A drone's mapping camera looks down through the belly, and this removable cover both carries it and closes the bay. Measured aft (y) from the wing's leading edge and up (z) from the floor, the hull opening runs from y = 125 to 255 mm below z = 153, with 8.2 mm corners; the outer surface must continue the hull, whose lowest line rises from about z = 132 to 141. Four M3 threaded inserts in a rim at z = 153 stand at x = ±34, y = 132 and 248. The camera's four M3 dampers need seats at z = 166, x = ±36, y = 149 and 231, and its 52 mm lens ends at z = 145 over y = 190. A glass window, 56 mm across and 2 thick, goes below it. In a hard landing a 1.2 kg camera presses down with about 102 N. We need 120 a year, for use in drizzle and sun.

The cover combines a curved skin, tall posts and a window seat. At 120 a year that suits sintered PA12, painted, better than a mould.

The skin is 1.5 mm thick and stops 0.3 mm short of the opening all round. Where it meets the hull at a slant, its edge ends in a land 0.9 mm high, because a feather edge would not print.

Four posts, 10 mm across at the foot and 9 above, rise to z = 166, with 4 mm holes 8 deep for M3 inserts. They put the camera's load into the cover near its own screws: 102 N is about 26 N for each. The screw bosses reach the rim at z = 153. Their heads sink in 6.2 mm counterbores and bear on 4 mm of plastic.

The window lies in a 58 mm recess at z = 140.5, over a 48 mm opening. Its top is then at 142.5, which leaves the lens 2.5 mm; damper travel in a hard landing must be tested.

The part in build123d (millimetres):

```python
"""Belly cover. It carries the camera on four posts over a window."""

import functools
import math
from bisect import bisect
from build123d import *

NOSE_Y, TAIL_END_Y = -301, 806
HULL = ((-301, 27, 178, 232, 2.0), (-265, 41, 165, 245, 2.1), (-220, 55, 154, 259, 2.35), (-160, 70, 144, 273, 2.6), (-90, 81, 137, 282, 2.7), (-15, 86, 133, 287, 2.7), (70, 87, 131, 286, 2.7), (170, 85, 134, 277, 2.7),
        (280, 78, 143, 262, 2.7), (380, 68, 148, 249, 2.65), (480, 54, 153, 236, 2.55), (580, 39, 156, 224, 2.45), (670, 26, 159, 213, 2.3), (745, 18, 165, 209, 2.2), (806, 11, 178, 208, 2.1))
WALL = 1.5
SKIRT = 4
DRAFT = 0.03
GAP = 0.3
LAND = 0.9  # a printed edge that meets the hull at a slant ends in a square land, so high
BELLY_Y, BELLY_Z = (125, 255), 153
CORNER = 8.2
CAMERA_Y = 190
CAMERA_FEET = [(x, y) for y in (-41, 41) for x in (-36, 36)]
CAMERA_POST_Z = 166
WINDOW_D = 56
WINDOW_Z = 137
BELLY_SCREWS = [(x, y) for y in (132, 248) for x in (-34, 34)]
SIDES = (1, -1)  # left, right
CUT, KEEP = Mode.SUBTRACT, Mode.INTERSECT


def posts(spots, d, zs, mode=Mode.ADD, at=Location()):
    """Round bosses or holes along the z of the place."""
    with Locations(*(at * Pos(x, y, sum(zs) / 2) for x, y in spots)):
        Cylinder(d / 2, abs(zs[1] - zs[0]), mode=mode)


def outline(corners, radius=0):
    """A polygon; a corner may carry a radius of its own."""
    with BuildSketch() as s:
        Polygon(*(c[:2] for c in corners), align=None)
        for c in corners:
            if r := c[2] if len(c) > 2 else radius:
                fillet(s.vertices().sort_by_distance((c[0], c[1], 0))[0], r)
    return s.sketch


def rectangle(xs, ys):
    return (xs[0], ys[0]), (xs[1], ys[0]), (xs[1], ys[1]), (xs[0], ys[1])


def prism(sketch, zs, mode=Mode.ADD, at=Location()):
    extrude(at * Pos(0, 0, zs[0]) * sketch, zs[1] - zs[0], dir=Plane(at).z_dir, mode=mode)


ALONG_X = Location(Plane.YZ)


def curve(points, ways=None):
    return Edge.make_spline(points, ways, parameters=list(range(len(points))), scale=False)


def closed(edge, corners):
    """A curve, closed by straight lines through the corners."""
    path = [edge @ 1, *corners, edge @ 0]
    return Wire([edge, *(Edge.make_line(a, b) for a, b in zip(path, path[1:]))])


def between(rows, x):
    """The two rows about x, and how far x lies from the first to the second."""
    k = min(max(bisect([r[0] for r in rows], x), 1), len(rows) - 1)
    return rows[k - 1], rows[k], (x - rows[k - 1][0]) / (rows[k][0] - rows[k - 1][0])


def smooth(rows, x):
    """The row at x, on a fair curve through the given rows."""
    a, b, t = between(rows, x)
    k, step = rows.index(a), b[0] - a[0]
    rate = lambda j, i: (rows[j + 1][i] - rows[j][i]) / (rows[j + 1][0] - rows[j][0])
    slope = lambda j, i: (rate(max(j - 1, 0), i) + rate(min(j, len(rows) - 2), i)) / 2
    return x, *((1 + 2 * t) * (1 - t) ** 2 * a[i] + t * (1 - t) ** 2 * step * slope(k, i) + t * t * (3 - 2 * t) * b[i] + t * t * (t - 1) * step * slope(k + 1, i) for i in range(1, len(a)))


def flank(row, side, inset=0):
    """One side of a full, rounded section across Y, from its top to its bottom."""
    y, half, low, top, power = row
    half, high, points = half - inset, (top - low) / 2 - inset, []
    for k in range(13):
        s, c = math.sin(k * math.pi / 12), math.cos(k * math.pi / 12)
        r = (abs(s) ** power + abs(c) ** power) ** (-1 / power)
        points.append(Vector(side * half * r * s, y, (low + top) / 2 + high * r * c))
    return curve(points, [Vector(way * side, 0, -DRAFT) * half * math.pi / 12 for way in (1, -1)])


def hull_section(row, inset=0, side=0, skirt=SKIRT):
    """The whole section, or one half with a skirt past the centre plane."""
    if not side:
        return Wire([flank(row, 1, inset), flank(row, -1, inset)])
    edge, skirt = flank(row, side, inset), -side * (skirt + inset)
    return closed(edge, [edge @ 1 + Vector(skirt, 0, -0.2), edge @ 0 + Vector(skirt, 0, 0.2)])


@functools.cache
def hull(inset=0, start=NOSE_Y, end=TAIL_END_Y, side=0):
    count = max(round((end - start) / 30), 4)
    return Solid.make_loft([hull_section(smooth(HULL, start + (end - start) * k / count), inset, side) for k in range(count + 1)])


def hull_width(y, z, inset=0):
    _, half, low, top, power = smooth(HULL, y)
    return (half - inset) * max(1 - abs((z - (low + top) / 2) / ((top - low) / 2 - inset)) ** power, 0) ** (1 / power)


def waterline(level, ys, inset=0, border=0):
    """The hull's outline at the height level(y), seen from above."""
    stations = [ys[0] + (ys[1] - ys[0]) * k / 5 for k in range(6)]
    left, right = (curve([Vector(s * (hull_width(y, level(y), inset) - border), y) for y in stations]) for s in SIDES)
    return Face(Wire([left, Edge.make_line(left @ 1, right @ 1), right, Edge.make_line(right @ 0, left @ 0)]))


ys = BELLY_Y[0] + GAP, BELLY_Y[1] - GAP
feet, window = [(x, CAMERA_Y + y) for x, y in CAMERA_FEET], [(0, CAMERA_Y)]
with BuildPart() as room:
    add(hull(WALL, ys[0] - 8, ys[1] + 8))
    posts(BELLY_SCREWS, 10, (120, BELLY_Z), CUT)
    posts(feet, 10, (120, BELLY_Z), CUT)
    posts(window, WINDOW_D + 6, (120, WINDOW_Z + 5.5), CUT)
with BuildPart() as p:
    add(hull(0, ys[0] - 5, ys[1] + 5))
    prism(outline(rectangle(ys, (112, BELLY_Z - GAP)), CORNER), (-100, 100), KEEP, ALONG_X)
    prism(waterline(lambda y: BELLY_Z - GAP - LAND, BELLY_Y), (112, BELLY_Z), KEEP)
    add(room.part, mode=CUT)
    posts(BELLY_SCREWS, 9, (BELLY_Z - 1, BELLY_Z))
    posts(feet, 9, (BELLY_Z - 1, CAMERA_POST_Z))
    posts(feet, 4, (CAMERA_POST_Z - 8, CAMERA_POST_Z), CUT)
    posts(BELLY_SCREWS, 3.4, (120, BELLY_Z), CUT)
    posts(BELLY_SCREWS, 6.2, (120, BELLY_Z - 4), CUT)
    posts(window, WINDOW_D - 8, (120, BELLY_Z), CUT)
    posts(window, WINDOW_D + 2, (WINDOW_Z + 3.5, BELLY_Z), CUT)

result = p.part
```
